- Finger grip for the M8 screw that locks a folding fin on a survey float.
- It goes onto the screw's outer end: a knurled stub, 8 mm in diameter and 8 mm long, above a collar 12 mm across and 1 mm thick.
- People turn it with cold, wet or gloved fingers, 13 turns each time, and need about 1.5 N m to tighten it.
- It must never slip on the stub or come off.
- It stands on the outside of the float, where it is knocked, and where ropes and hands brush past.
- Sun and river water. The workshop makes 600 a year.

Fingers set the size. Over a span of 58 mm, about 30 N at each side gives the 1.5 N m that the screw needs. The wings are 14 mm wide and blend into a 20 mm hub, which leaves 6 mm of wall round the stub.

Acetal is tough enough for knocks and grips a knurl. It must be a UV-stabilised grade, because plain acetal turns chalky and brittle in the sun. The bore is 7.9 mm, so the 8 mm stub is pressed in. 1.5 N m at 4 mm radius is 375 N, spread over about 200 mm² of knurl: under 2 MPa.

The bore is 8.5 mm deep in a 10 mm thickness, so the outer face stays closed over the stub, which doesn't touch the bottom. The outer edges have a 3 mm radius for hands and ropes. One wing has a 5 mm hole. A plain outline lets it be milled from the underside and then rounded in soft jaws.

CAD program (CadQuery, mm):

```python
"""Lock wing."""

import cadquery as cq

lead_in = 0.5
lock_knurl_l = 8
wing_l, wing_w, wing_hub, wing_t, wing_edge, wing_bore, wing_hole, wing_hole_x = 58, 14, 20, 10, 3, 7.9, 5, 20


def wing_blank():
    hub = cq.Workplane("XY").circle(wing_hub / 2).extrude(wing_t)
    corners = cq.selectors.BoxSelector(
        (-wing_hub / 2, -wing_hub / 2, 0), (wing_hub / 2, wing_hub / 2, wing_t)
    )
    return (
        cq.Workplane("XY")
        .slot2D(wing_l, wing_w)
        .extrude(wing_t)
        .union(hub)
        .edges("|Z")
        .edges(corners)
        .fillet(8)
    )


wing = (
    wing_blank()
    .faces(">Z")
    .edges()
    .fillet(wing_edge)
    .pushPoints([(0, 0)])
    .circle(wing_bore / 2)
    .cutBlind(lock_knurl_l + lead_in)
    .pushPoints([(wing_hole_x, 0)])
    .circle(wing_hole / 2)
    .cutThruAll()
)

result = wing
```
